Design the top plate of a robot's welded steel hull. It carries a water cannon and gives access to the battery and drives through two sealed lids. Yearly need: 120.

All positions are from the cannon's vertical axis. The hull sides are 311 mm apart; bow and tail meet the plate 435 mm ahead and 470 behind. A cross wall supports it 80 mm ahead and a beam 69 behind. From 331 ahead to the bow the sides rise above the plate, and the front lid lies between them.

The cannon's foot has four M10 screws at 40 mm fore and aft and 84 to each side. Recoil loads it with 620 N m, fore and aft.

The battery, 292 x 266 mm, lifts out centred 234 ahead. Two drive units stand against the side walls from 97 to 447 behind, each 110 wide. Each can shift 25 inward and 10 forward before it is lifted.

A fuse box sits 131 to the right, with M4 screws 96 apart lengthwise. Its leads go down through the plate.

One laser-cut S355 plate, 905 x 311 x 9.53 mm, does the whole job, with two openings and a bridge between them for the cannon.

The front opening is 302 x 272 mm, which leaves the battery 5 mm at each end and 3 at each side. The rear one is 358 x 272. A drive unit that has moved in and forward clears its ends by 4 mm and its side by 5.5.

The bridge is 166 mm long. Recoil pulls each of two M10 screws with 620 / (2 x 0.08) = 3.9 kN, and the plate gives them six full threads. Between its supports the bridge bends with about 165 N m. At the front screw holes that makes 38 MPa.

Thirty M8 threads hold the lids, in borders that are 19.5 mm wide along the sides. The threads are cut after the hull is welded and the seams are dressed, so welding cannot shift them. A 52 x 22 mm slot passes the fuse leads.

The model, in build123d:

```python
"""Deck frame."""

from functools import cache
from math import cos, radians, sin
from build123d import *

HEAVY = 9.53
HULL_Y = 165
INSIDE_Y = HULL_Y - HEAVY
FRAME_X = (-400.5, 504.5)
HATCH_Y = 136
LID_SCREW_Y = 148
FRONT_HATCH, REAR_HATCH, LID_LAP, BOW_END = (-350, -48), (118, 476), 24, -296
FUSE = (84, 46, 44)
FUSE_AT = (35, 131)
EAR = 6
SEAM_X = 35
RISER_SCREWS = (80, 168)
PAN_X = SEAM_X


def polar(radius, angle, centre=(0, 0)):
    return centre[0] + radius * cos(radians(angle)), centre[1] + radius * sin(radians(angle))


def corners(length, width):
    return [(x * length / 2, y * width / 2) for x in (-1, 1) for y in (-1, 1)]


def level(z, way=1):
    return Plane((0, 0, z), (1, 0, 0), (0, 0, way))


def boss(plane, points, d, height, mode=Mode.ADD):
    with Locations(*[plane * Pos(x, y, height / 2) for x, y in points]):
        Cylinder(d / 2, abs(height), mode=mode)


def drilled(plane, points, d, depth):
    boss(plane, points, d, -depth, Mode.SUBTRACT)


def pad(plane, length, width, height, radius=0, at=(0, 0), mode=Mode.ADD):
    with BuildSketch(plane) as sketch:
        with Locations(at):
            if 2 * radius == min(length, width):
                SlotOverall(max(length, width), 2 * radius, rotation=90 * (width > length))
            elif radius:
                RectangleRounded(length, width, radius)
            else:
                Rectangle(length, width)
    extrude(sketch.sketch, height, mode=mode)


def lid_screws(hatch):
    first, last = hatch[0] - LID_LAP / 2, hatch[1] + LID_LAP / 2
    start = max(first, BOW_END + 18)
    sides = [(start + (last - start) * k / 4, y) for k in range(5) for y in (-LID_SCREW_Y, LID_SCREW_Y)]
    return sides + [(x, s * y) for x, row in ((first, (42, 126) if start > first else (82,)), (last, (82,))) for y in row for s in (-1, 1)]


def ears(unit, at=(0, 0), angle=0):
    return [polar(unit[0] / 2 + EAR, angle + a, at) for a in (0, 180)]


@cache
def make_deck_frame():
    """Its threads are drilled and tapped once the hull is welded and its seams are dressed.

    The cannon's axis stands at x = 35, y = 0; ahead is -x, right is +y, and the plate's underside is at z = 0.
    """
    with BuildPart() as p:
        pad(Plane.XY, FRAME_X[1] - FRAME_X[0], 2 * INSIDE_Y, HEAVY, at=(sum(FRAME_X) / 2, 0))
        for hatch in (FRONT_HATCH, REAR_HATCH):  # the bridge between them carries the monitor
            pad(Plane.XY, hatch[1] - hatch[0], 2 * HATCH_Y, HEAVY, 6, (sum(hatch) / 2, 0), Mode.SUBTRACT)
            drilled(level(HEAVY), lid_screws(hatch), 8, HEAVY)
        drilled(level(HEAVY), [(PAN_X + x, y) for x, y in corners(*RISER_SCREWS)], 10, HEAVY)
        pad(Plane.XY, 52, 22, HEAVY, 8, FUSE_AT, Mode.SUBTRACT)
        drilled(level(HEAVY), ears(FUSE, FUSE_AT), 4, HEAVY)
    return p.part


result = make_deck_frame()
```
